Halfway up each side of an ROV's cage, a long rail carries the outer edge of an equipment shelf. We need 16 of these rails a year.

Start from the forward face of the stern post, which takes the rail's aft end, and measure forward. Uprights, 30 mm square, support it from below at 370 and 945 mm; another rises from it at 370 mm. At 1,110 mm it ends at a 30 mm square brace that runs on forward and down at 30°. The shelf is a 12 mm plate that meets the rail's inboard face at mid height along its length.

Thrusters and valves on the shelf weigh about 100 kg. Half of that reaches this rail; with a hard landing at 3 g, count on 1.5 kN spread evenly. It works in sea water to 3,000 m, and no space may stay sealed.

The longest span lies between the uprights: 945 − 370 = 575 mm. With 1.5 kN over 1,110 mm, the bending there is 1.35 N/mm × 575² / 8 = 56 N m.

I choose 30 × 30 × 4 mm tube in 6061-T6, the same width as the uprights and brace. Its section modulus is 3,200 mm³, so the stress is 18 MPa. A larger tube would add weight that the vehicle's foam has to carry.

The aft end is sawn square for the post. The forward end is cut at 15°, half of the brace's 30°, so that the two tubes meet in an even mitre and the weld runs round equal sections.

The post closes the aft end; at the mitre the rail's bore opens into the brace's. A 7 mm hole through the top and bottom walls near each end floods and drains the tube. The rail is painted after the frame is welded.

The part in FreeCAD (millimetres):

```python
"""Mid rail. The origin is the middle of the tube; x runs aft, to the stern post's face at x = 555, and z is up."""

from math import radians, tan

import FreeCAD as App
import Part
from FreeCAD import Vector

SIDES = (-1, 1)
TUBE, BAR = 50, 30
FLOOD_HOLE, FLOOD_AT = 7, 12
POST_X = 755
IN_X = POST_X - TUBE / 2
KNEE_X, BRACE = -380, 30

length = IN_X - KNEE_X
size = BAR
cuts = (-BRACE / 2, 0)

half, wall = length / 2, 4
start, end = [tan(radians(cut)) * size / 2 for cut in cuts]

profile = Part.makePolygon([
    Vector(-half - start, -size / 2, -size / 2),
    Vector(half - end, -size / 2, -size / 2),
    Vector(half + end, -size / 2, size / 2),
    Vector(-half + start, -size / 2, size / 2),
    Vector(-half - start, -size / 2, -size / 2),
])
part = Part.Face(profile).extrude(Vector(0, size, 0))

bore = size - 2 * wall
part = part.cut(Part.makeBox(2 * length, bore, bore, Vector(-length, -bore / 2, -bore / 2)))

for s, bevel in zip(SIDES, (start, end)):
    x = s * (half - abs(bevel) - FLOOD_AT)
    part = part.cut(Part.makeCylinder(FLOOD_HOLE / 2, size, Vector(x, 0, -size / 2)))

result = part
Part.show(result)
```
